Between two sliding seats, an armrest stands on a metal pedestal. The space under it is to be closed in front of the pedestal, with a place for phones. One per car, five a year.

Positions: x from the front axle, y from the car's middle, z from the ground.
- Pedestal: flat front face at x 1645, 100 wide.
- A floor beam, x 1275 to 1325, with its top at z 378, can carry the front. The floor itself lies at z 338.
- Armrest underside at z 700, rising ahead of x 1330, so a hand gets in from the front.
- The seats' covers slide past at y ±102.
- Don't reach ahead of x 1250.
- Load: phones and a knee's push, 200 N from the side. Dry cabin, painted, no visible screws.

It is a closed box with a tray in it, needed five times a year. Printing in PA12 powder makes it in one piece without tools.

The body runs from x 1265 to the pedestal. It is 160 wide in front, with 36 mm corners, and 144 at the back, so the seats pass with at least 22 mm to spare. It stands on the floor beam and is bonded there and to the pedestal's face, which takes the knee's push. The front wall hangs 6 mm ahead of the beam, so only the edges of the side walls are bonded to it, 4 mm wide and some 50 mm long each. The pedestal's face can hold the box alone: 200 N at the front, 380 mm away, load that bond, 100 wide and 321 high, with 0.14 MPa at its edge, and the adhesive takes over 1 MPa.

If the whole box ended at the beam's top, 40 mm above the floor, that would leave a slot on each side behind the beam, through which a dropped phone slides under it. So its side walls, and its back wall on either side of the pedestal, run down to z 340 behind x 1335, 2 mm above the floor. They stay 10 mm behind the beam and 6 mm to the side of the pedestal, clear of the welds at their feet; no phone fits through these gaps. The box is then 359 mm high and 380 long, which takes one of the larger powder printers.

The top ends at z 699, 1 mm under the armrest, but only behind x 1570. Ahead of that it drops to 678 and holds a tray 14 deep, 279 long and 126 wide. Together they leave 36 mm from the tray's floor to the armrest, enough for a phone and fingertips.

Below z 660 it is hollow, with 4 mm walls and an open bottom, which saves powder and lets the loose powder out. Behind x 1574 the hollow goes up to z 695, which leaves 4 mm there too. A solid top there, 39 mm thick, would cost some 0.3 kg more powder. So thick a block also holds its heat, and sinks and warps as it cools.

The part in FreeCAD (millimetres):

```python
"""Console."""

import math

import FreeCAD as App
import Part
from FreeCAD import Vector

FLOOR_Z = 335
FLOOR_T = 3
SEAT_BEAM = (50, 40, 6)
TRACK_Z = FLOOR_Z + FLOOR_T + SEAT_BEAM[1]
ARMREST_Y = 80
ARMREST_Z = (700, 790)
ARMREST_WALL = 4
CONSOLE_FRONT = 1265
CONSOLE_TOP = 678
CONSOLE_STEP = 1570
PEDESTAL = (120, 100, 12)
PEDESTAL_X = 1705
TRAY_DEPTH = 14
SKIRT_FRONT = 1335  # behind the floor beam the walls run down
SKIRT_Z = FLOOR_Z + FLOOR_T + 2  # to just above the floor
WELD_ROOM = 6  # on either side of the pedestal's foot


def outline(points, z, r=0):
    """A flat face at height z; a corner is rounded by its third number, or by r."""
    corners = []
    for before, p, after in zip(points[-1:] + points, points, points[1:] + points[:1]):
        c, radius = Vector(p[0], p[1], z), p[2] if len(p) > 2 else r
        a, b = ((Vector(q[0], q[1], z) - c).normalize() for q in (before, after))
        half = a.getAngle(b) / 2
        run = radius / math.tan(half)
        corners.append((c + a * run, c + (a + b).normalize() * (radius / math.sin(half) - radius), c + b * run) if run > 0.01 else (c,))
    edges = []
    for corner, following in zip(corners, corners[1:] + corners[:1]):
        if len(corner) > 1:
            edges.append(Part.Arc(*corner).toShape())
        edges.append(Part.LineSegment(corner[-1], following[0]).toShape())
    return Part.Face(Part.Wire(edges))


def prism(points, z0, z1, r=0):
    return outline(points, z0, r).extrude(Vector(0, 0, z1 - z0))


def rectangle(x, y):
    return [(x[0], y[0]), (x[1], y[0]), (x[1], y[1]), (x[0], y[1])]


def span(size):
    return -size / 2, size / 2


def block(x, y, z, r=0):
    return prism(rectangle(x, y), *z, r)


def make_console():
    """Stands on the front seat beam and against the pedestal, under the armrest; hollow, with a tray in its top."""
    back = PEDESTAL_X - PEDESTAL[0] / 2
    piece = prism([(back, -ARMREST_Y + 8), (back, ARMREST_Y - 8), (CONSOLE_FRONT, ARMREST_Y, 36), (CONSOLE_FRONT, -ARMREST_Y, 36)], SKIRT_Z, ARMREST_Z[0] - 1)
    piece = piece.cut(block((CONSOLE_FRONT, CONSOLE_STEP), span(2 * ARMREST_Y), (CONSOLE_TOP, ARMREST_Z[0])))
    piece = piece.cut(prism([(back - ARMREST_WALL, -ARMREST_Y + 12), (back - ARMREST_WALL, ARMREST_Y - 12), *((CONSOLE_FRONT + ARMREST_WALL, side * (ARMREST_Y - ARMREST_WALL), 32) for side in (1, -1))],
                            SKIRT_Z, CONSOLE_TOP - TRAY_DEPTH - ARMREST_WALL))
    piece = piece.cut(block((CONSOLE_STEP + ARMREST_WALL, back - ARMREST_WALL), span(2 * ARMREST_Y - 24), (CONSOLE_TOP - TRAY_DEPTH - ARMREST_WALL, ARMREST_Z[0] - 1 - ARMREST_WALL)))  # up behind the tray
    piece = piece.cut(block((CONSOLE_FRONT, SKIRT_FRONT), span(2 * ARMREST_Y), (SKIRT_Z, TRACK_Z)))  # the floor beam
    piece = piece.cut(block((back - 2 * ARMREST_WALL, back), span(PEDESTAL[1] + 2 * WELD_ROOM), (SKIRT_Z, TRACK_Z)))  # the pedestal's foot
    piece = piece.cut(block((CONSOLE_FRONT + 14, CONSOLE_STEP - 12), span(2 * ARMREST_Y - 34), (CONSOLE_TOP - TRAY_DEPTH, CONSOLE_TOP), 24))
    return piece.removeSplitter()


result = make_console()
Part.show(result)
```
